Design the hatch over a survey drone's battery and camera. It is opened at every battery change, with one 2 mm key at most. We build 100 a year.

x is measured from the middle, y aft from a datum 15 mm ahead of the nose. The opening is 89 mm wide, from y 112.5 to 356.5. Its front is a half ellipse 100.5 mm long, and its rear corners have a 12.5 mm radius. Around it, 0.95 mm under the outer surface, a ledge reaches 5.5 mm into the opening. The ledge carries a 10 by 3 mm magnet at y 128, its face about 6 mm under the surface, and an M3 thread at y 339, about 5 mm under it.

The hatch must be flush and must let in cooling air through at least 70 mm². A 2 mm parachute cord, pulled with up to 350 N, sweeps over its rear from y 304 aft and must not catch. A plate inside reaches to 2 mm under the surface at y 180 to 183.

What matters here is a flush fit on a curved body and nothing for the cord to hook on. A hundred curved plates with bosses and a scoop do not pay for a mould, so I print it in PA12 powder.

The plate is 1.5 mm thick, which clears the plate inside by 0.5 mm. Its rim is thinned to 0.9 mm over 5.5 mm, so that it lies on the ledge with its outside flush. The edge leaves 0.5 mm all round.

A magnet in a boss holds the front. One countersunk M3 screw holds the rear, with its head wholly under the crown. The scoop stands at y 262 to 298, ahead of the cord's path. It has 1 mm walls and a passage 12 mm wide, about 80 mm² at the mouth. Behind it are a small slot and a stud. The stud is only 2 mm high and shaped as a low cone, so the cord rides over it from any side.

The part in CadQuery (millimetres):

```python
"""Front hatch. The parachute cord sweeps over its rear: the screw is sunk, and the stud is a ramp from every side."""

import math
import cadquery as cq

UP, DOWN = 1, -1
STATIONS = (0.02, 0.08, 0.18, 0.32, 0.5, 0.7, 0.87)
BODY_LINES = [
    (0, 15, 612, (18, 41.5, 63, 71.5, 61, 39, 17.5), (13, 25, 34, 39, 37, 29, 17.5)),
    (30, 25, 612, (16, 36.5, 57, 65.5, 57, 37.5, 17), (12, 23.5, 32.5, 37.5, 36, 29, 17.5)),
    (60, 51, 609, (12, 27, 42, 51, 49.5, 33.5, 15), (9.5, 19, 28, 33, 33, 29, 17.5)),
    (100, 101, 600, (9, 19.5, 30, 37.5, 38, 27, 12), (7.5, 14.5, 21, 26.5, 31, 29, 18.5)),
    (150, 158, 591, (8, 16.5, 24, 28, 27, 19, 9), (6.5, 12.5, 18, 22, 27.5, 26.5, 17)),
    (222, 213, 578, (7.5, 15, 20.5, 22, 19.5, 13.5, 7), (6.5, 12, 16.5, 18.5, 17, 12, 6)),
]  # the belly stays full under the parachute bay
ROOT_X, POD_END = BODY_LINES[-1][0], BODY_LINES[0][2]
POD_RISE = [(370, 0), (420, 2.5), (480, 16), (540, 35.5), (580, 49), (POD_END, 58.5)]  # y, height of the motor pod over the spine
POD_WIDTH, POD_FULLNESS = 32, 2.8
WING_LINES = [(ROOT_X, 213, 0, 578, 0, 1), (492, 350, 1, 591, 2, 0.66), (1078, 648, 6, 794, 15, 0.4)]
KINK_X = WING_LINES[1][0]
SKIN = 0.8
SEAM = 0.08  # half of the bond line between two skins
GLUE = 0.15  # bond line between a skin and what lies in it
UNDER = SKIN + GLUE  # depth at which frames and ledges begin
LEDGE = 5
HATCH_T = 1.5
WALL = 1.0  # printed walls
SLIP = 0.2  # play of a bonded tube or tab in a cut hole
MAGNET = (10, 3)
HATCH, HATCH_NOSE, HATCH_CORNER = (-44, 44, 113, 356), 100, 12
HATCH_SCREW_Y, HATCH_MAGNET_Y, SUNK_HEAD = 339, 128, 6.7  # ISO 10642 M3
HATCH_SLOT, HATCH_STUD = (-1, 1, 323, 332), (320, 2, 2, 8)  # the stud: y, width, height, length of its ramps on both sides together; low, so that the parachute cord slides over it
HATCH_SCOOP = (UP, 262, 298, 14, 9)  # side, front, rear, width, height


def curve(knots, values, start=None, end=None):
    """The cubic spline through values, as a function; start and end are its slopes there, or None for a free end."""
    n, h = len(knots) - 1, [b - a for a, b in zip(knots, knots[1:])]
    rate = [(b - a) / d for a, b, d in zip(values, values[1:], h)]
    rows = [[0, 2, 1, 3 * rate[0]] if start is None else [0, 1, 0, start]]
    rows += [[h[i], 2 * (h[i - 1] + h[i]), h[i - 1], 3 * (h[i] * rate[i - 1] + h[i - 1] * rate[i])] for i in range(1, n)]
    rows += [[1, 2, 0, 3 * rate[-1]] if end is None else [0, 1, 0, end]]
    for above, row in zip(rows, rows[1:]):
        f = row[0] / above[1]
        row[1], row[3] = row[1] - f * above[2], row[3] - f * above[3]
    slope = [0] * (n + 2)
    for i in range(n, -1, -1):
        slope[i] = (rows[i][3] - rows[i][2] * slope[i + 1]) / rows[i][1]

    def value(at):
        i = min(max(sum(knot <= at for knot in knots) - 1, 0), n - 1)
        t = (at - knots[i]) / h[i]
        return values[i] + h[i] * t * (slope[i] + t * (3 * rate[i] - 2 * slope[i] - slope[i + 1] + t * (slope[i] + slope[i + 1] - 2 * rate[i])))

    return value


def steps(a, b, count):
    return [a + (b - a) * k / count for k in range(count + 1)]


def across(column, end=None):
    return curve([row[0] for row in BODY_LINES], [column(row) for row in BODY_LINES], 0, end)


SWEEP = (WING_LINES[1][1] - WING_LINES[0][1]) / (KINK_X - ROOT_X)
BODY_FRONT, BODY_REAR = across(lambda row: row[1], SWEEP), across(lambda row: row[2])
BODY_HEIGHTS = {side: [across(lambda row: row[3 if side == UP else 4][k]) for k in range(len(STATIONS))] for side in (UP, DOWN)}
POD = curve(*zip(*POD_RISE), 0)


def aerofoil(x, side):
    """Leading edge, trailing edge (y, z each) and half thickness over the root of the chord fraction, at x."""
    if x <= ROOT_X:
        edges, heights = (BODY_FRONT(x), 0, BODY_REAR(x), 0), [h(x) for h in BODY_HEIGHTS[side]]
    else:
        a, b = WING_LINES[:2] if x <= KINK_X else WING_LINES[1:]
        *edges, size = (u + (v - u) * (x - a[0]) / (b[0] - a[0]) for u, v in zip(a[1:], b[1:]))
        heights = [size * h for h in BODY_LINES[-1][3 if side == UP else 4]]
    return *edges, curve([0, *map(math.sqrt, STATIONS), 1], [SEAM, *heights, SEAM + SKIN])


def surface(x, t, side):
    """The outside at x, where t runs from 0 at the leading edge to 1 at the trailing edge."""
    y0, z0, y1, z1, half = aerofoil(abs(x), side)
    y = y0 + (y1 - y0) * t * t
    pod = POD(y) * math.exp(-abs(x / POD_WIDTH) ** POD_FULLNESS) if side == UP and y > POD_RISE[0][0] else 0
    return cq.Vector(x, y, z0 + (z1 - z0) * t * t + side * half(t) + pod)


def inward(x, t, side, depth):
    """The point that lies depth under the outside."""
    span, chord = surface(x + 0.01, t, side) - surface(x - 0.01, t, side), surface(x, t + 1e-4, side) - surface(x, t - 1e-4, side)
    return surface(x, t, side) - span.cross(chord).normalized() * (side * depth)


def height(x, y, side=UP, depth=0.0):
    """z of the outside over (x, y), or of the surface that lies depth under it."""
    u, v = x, y
    for _ in range(6 if depth else 1):
        y0, _, y1, _, _ = aerofoil(abs(u), side)
        point = inward(u, math.sqrt(max(v - y0, 0) / (y1 - y0)), side, depth)
        u, v = u + x - point.x, v + y - point.y
    return point.z


def spline(points):
    return cq.Edge.makeSpline(points, parameters=list(range(len(points))))


def ring(*runs):
    """A closed wire: a spline through each run of points, and lines from one run to the next."""
    edges = []
    for run, after in zip(runs, (*runs[1:], runs[0])):
        edges += [spline(run)] if len(run) > 1 else []
        edges += [cq.Edge.makeLine(run[-1], after[0])] if (run[-1] - after[0]).Length > 1e-6 else []
    return cq.Wire.assembleEdges(edges)


def grown(area, by):
    return area[0] - by, area[1] + by, area[2] - by, area[3] + by


def layer(area, top, bottom):
    """The solid over area (x0, x1, y0, y1) between two levels; a level is a height, or (side, depth under that skin)."""
    xs, ys = (steps(a, b, max(round((b - a) / 9), 5)) for a, b in (area[:2], area[2:]))
    run = lambda x, level: [cq.Vector(x, y, height(x, y, *level) if isinstance(level, tuple) else level) for y in ys]
    return cq.Workplane(obj=cq.Solid.makeLoft([ring(run(x, top), run(x, bottom)[::-1]) for x in xs]))


def rod(d, start, length):
    return cq.Workplane("XY", origin=start).circle(d / 2).extrude(length)


def on_skin(x, y, side=UP, lift=0.0):
    """The plane that touches the outside over (x, y), with its x across the aircraft."""
    point = lambda u, v: cq.Vector(u, v, height(u, v, side))
    span = point(x + 1, y) - point(x - 1, y)
    normal = span.cross(point(x, y + 1) - point(x, y - 1)).normalized() * side
    return cq.Plane(point(x, y) + normal * lift, span, normal)


HATCH_SEAT_Z, HATCH_MAGNET_Z = round(height(0, HATCH_SCREW_Y) - 5), round(height(0, HATCH_MAGNET_Y) - 6)
HATCH_SCREW_Z = round(height(0, HATCH_SCREW_Y + SUNK_HEAD / 2) - 0.1, 1)  # its head lies wholly under the crown


def hatch_prism(by):
    """The hatch's outline, grown by a margin, as an upright prism."""
    x0, x1, _, y1 = grown(HATCH, by)
    r = HATCH_CORNER + by
    return (
        cq.Workplane("XY", origin=(0, 0, -100))
        .moveTo(x0, HATCH[2] + HATCH_NOSE)
        .ellipseArc(x1, HATCH_NOSE + by, 180, 360)
        .lineTo(x1, y1 - r)
        .tangentArcPoint((x1 - r, y1), relative=False)
        .lineTo(x0 + r, y1)
        .tangentArcPoint((x0, y1 - r), relative=False)
        .close()
        .extrude(250)
    )


def flush_plate(area, outline, inner, side=UP):
    """A hatch that lies flush on its ledge, thicker inside it."""
    rebate = layer(grown(area, 3), (side, UNDER - 0.05), (side, 5)).cut(inner)
    return layer(grown(area, 2), (side, 0), (side, HATCH_T)).intersect(outline).cut(rebate)


def scoop(size, wall=0.0):
    """A hatch's air scoop, or with wall its passage."""
    side, front, rear, width, mouth = size

    def section(y, high):
        z, half = height(0, y, side), width / 2 - wall
        foot = z - side * (4 if wall else 1.2)
        arch = [cq.Vector(half * math.cos(a), y, z + side * (0.4 - wall + (high - 0.4) * math.sin(a) ** 0.6)) for a in steps(0, math.pi - 1e-9, 10)]
        return ring(arch, [cq.Vector(-half, y, foot)], [cq.Vector(half, y, foot)])

    return cq.Workplane(obj=cq.Solid.makeLoft([section(front - wall, mouth), section(rear - 6 * wall, 2 + wall)], True))


stud_y, stud_w, stud_h, ramp = HATCH_STUD
stud = cq.Solid.makeCone(ramp / 2 + stud_w / 2, stud_w / 2, stud_h + 0.5).moved(cq.Location(on_skin(0, stud_y, lift=-0.5)))

x0, x1, y0, y1 = HATCH_SLOT
slot = cq.Workplane("XY", origin=((x0 + x1) / 2, (y0 + y1) / 2, 25)).box(x1 - x0, y1 - y0, 250).edges("|Z").fillet(0.9)

part = (
    flush_plate(HATCH, hatch_prism(0), hatch_prism(-LEDGE - 0.5))
    .union(scoop(HATCH_SCOOP))
    .cut(scoop(HATCH_SCOOP, WALL))
    .union(cq.Workplane(obj=stud))
    .cut(slot)
)
for y, z, d in ((HATCH_SCREW_Y, HATCH_SEAT_Z, 9.4), (HATCH_MAGNET_Y, HATCH_MAGNET_Z + 0.1, MAGNET[0] + 3)):
    part = part.union(layer(grown((0, 0, y, y), 8), (UP, 0.6), z).intersect(rod(d, (0, y, -100), 250)))
part = part.cut(rod(MAGNET[0] + SLIP, (0, HATCH_MAGNET_Y, HATCH_MAGNET_Z), MAGNET[1] + 0.1))

# the screw's hole, its 90 degree countersink and the well over its head
hole_r, head_r = 1.7, (SUNK_HEAD + SLIP) / 2
screw = (
    cq.Workplane("XZ", origin=(0, HATCH_SCREW_Y, HATCH_SCREW_Z + SLIP / 2))
    .polyline([(0, -8), (hole_r, -8), (hole_r, hole_r - head_r), (head_r, 0), (head_r, 8), (0, 8)])
    .close()
    .revolve(360, (0, 0, 0), (0, 1, 0))
)

result = part.cut(screw)
```
